Inside a dry pressure case of 146 mm bore, a tray carries a seismic recorder's boards and disk between two end walls that face each other 200 mm apart. Each wall has two M5 threads, 60 mm apart and 23 mm below the case's axis.

From the tray's middle, a 176 x 80 mm circuit board stands above on eight M3 points, at ±9 and ±83 mm lengthwise and ±35 mm across. Below hangs a 0.6 kg disk, 147 x 101.6 x 25.4 mm, with four 6-32 threads 44.45 mm apart lengthwise and 95.25 mm across. Three 10 mm hexagonal pillars run past on a 64 mm radius, one straight below the axis and two above it to the sides; they carry the batteries, so the tray does not. Snatches reach 2 g; 25 trays a year.

Only boards and a disk load this tray, so a folded sheet is enough: 2 mm 5052 aluminium, which bends without cracking, laser-cut with all its holes and folded down at both ends.

At 2 g the disk pulls with 12 N. Even as a simply supported strip, 104 mm wide and 200 mm long, the deck gives only about 0.4 mm.

The deck lies 7 mm below the axis. The disk's lower corners then reach a radius of 61 mm, inside the 73 mm of the bore, and the space above is left for boards. The end flanges are 25 mm deep, with 5.5 mm holes 16 mm below the deck, in line with the walls' threads and well clear of the 2 mm bends.

Eight 4.2 mm holes take pressed-in standoffs for the board. Four 4 mm holes pass the disk's 3.5 mm screws. The 104 mm width just covers the disk.

The model, in CadQuery:

```python
"""Logger tray. The origin is the middle of the deck's upper face, 7 mm below the case's axis; x runs lengthwise."""

import cadquery as cq

CLEAR = {3: 3.2, 4: 4.5, 5: 5.5, 6: 6.6, 8: 9, 10: 11}
LOGGER_CHASSIS = (200, 104, 60)  # length, width, screw_pitch
TRAY_T, TRAY_R, TRAY_FLANGE, TRAY_SCREW = 2, 2, 25, 16
STANDOFF_D = 4.2
CARD_HOLES = (74, 70)
CARD_PITCH = 92
DISK_HOLES = (44.45, 95.25)
DISK_CLEAR = 4
BOTH = (-1, 1)


def four(pitch, centre=(0, 0)):
    return [(centre[0] + i * pitch[0] / 2, centre[1] + j * pitch[1] / 2) for i, j in ((-1, -1), (1, -1), (1, 1), (-1, 1))]


def tray_screw_points(screw_pitch):
    return [(side * screw_pitch / 2, -TRAY_SCREW) for side in BOTH]


BACKPLANE_HOLES = [hole for side in BOTH for hole in four(CARD_HOLES, (side * CARD_PITCH / 2, 0))]
LOGGER_TRAY = (LOGGER_CHASSIS, ((BACKPLANE_HOLES, STANDOFF_D), (four(DISK_HOLES), DISK_CLEAR)))


def make_channel(length, width, height):
    """A strip with both ends folded down."""
    inside = (
        cq.Workplane("XY", origin=(0, 0, -height - TRAY_T))
        .box(length - 2 * TRAY_T, width + 2, height, centered=(True, True, False))
        .edges("|Y and >Z")
        .fillet(TRAY_R)
    )
    return (
        cq.Workplane("XY", origin=(0, 0, -height))
        .box(length, width, height, centered=(True, True, False))
        .edges("|Y and >Z")
        .fillet(TRAY_R + TRAY_T)
        .cut(inside)
    )


def make_tray(chassis, holes):
    length, width, screw_pitch = chassis
    tray = make_channel(length, width, TRAY_FLANGE)
    for points, d in holes:
        tray = tray.cut(cq.Workplane("XY").pushPoints(points).circle(d / 2).extrude(TRAY_FLANGE, both=True))
    screws = (
        cq.Workplane("YZ")
        .pushPoints(tray_screw_points(screw_pitch))
        .circle(CLEAR[5] / 2)
        .extrude(length, both=True)
    )
    return tray.cut(screws)


result = make_tray(*LOGGER_TRAY)
```
